In a passive prosthetic wrist, a spindle turns in an acetal housing, and a rubber washer at the hand end brakes it. Your part sits on the spindle's other end and sets how hard the rubber is squeezed: 75 N normally, up to about 150 N.

Measure back from the housing's rear face, which has a 20.1 mm bore. The spindle has an M18 x 1 thread from 0.8 to 7.3 mm. Your part turns with the spindle and rubs on the acetal. The wearer twists the hand both ways with 0.8 N m, often, and the setting may not drift.

The finished wrist is pushed into the forearm through a 42 mm bore. After that, the only access is a 7 mm radial hole, 3 mm behind the housing's face. Through it the fitter must be able to free the part and hold it still while the spindle is turned. We make 60 wrists a year.

The part is a fine adjusting nut that also serves as a thrust face. I turn it from 6061-T6 and anodise it, which keeps mass low near the hand and gives the acetal a hard, smooth partner.

The M18 x 1 thread moves it 1 mm a turn, so the squeeze can be set closely. At 6 mm thick it engages 5.2 mm of the spindle's thread and stays within its end.

The outside is 28 mm, well inside the 42 mm bore. Its face, with a 0.4 mm chamfer at the rim, bears on about 264 mm² of acetal: 0.28 MPa at 75 N.

Friction on that face could unscrew it, so a radial M3 hole takes a set screw through the 5 mm rim. The hole lies at half thickness, 3 mm from the face, in line with the forearm's access hole. One key frees the screw and then holds the nut.

The part in build123d (millimetres):

```python
"""Wrist nut. Z points toward the hand: the face at z = 6 bears on the housing's rear face, and z = 0 lies 6 mm behind it."""

from build123d import *

LEAD = 0.4  # chamfer at the rim of the bearing face
M3 = 3
RING_D = 28
RING_T = 6
RING_THREAD = 18
UP = (Align.CENTER, Align.CENTER, Align.MIN)


def round_edges(part, diameter, z):
    """The circle of that size at that height."""
    return [e for e in part.edges().filter_by(GeomType.CIRCLE) if abs(e.radius - diameter / 2) < 1e-4 and abs(e.arc_center.Z - z) < 1e-4]


RING_SCREW = Pos(0, RING_THREAD / 2, RING_T / 2) * Rot(-90, 0, 0)  # at the tip of the wrist nut's set screw

with BuildPart() as nut:
    Cylinder(RING_D / 2, RING_T, align=UP)
    Hole(RING_THREAD / 2)
    chamfer(round_edges(nut, RING_D, RING_T), LEAD)
    with Locations(RING_SCREW):
        Cylinder(M3 / 2, RING_D - RING_THREAD + 1, mode=Mode.SUBTRACT)

result = nut.part
```
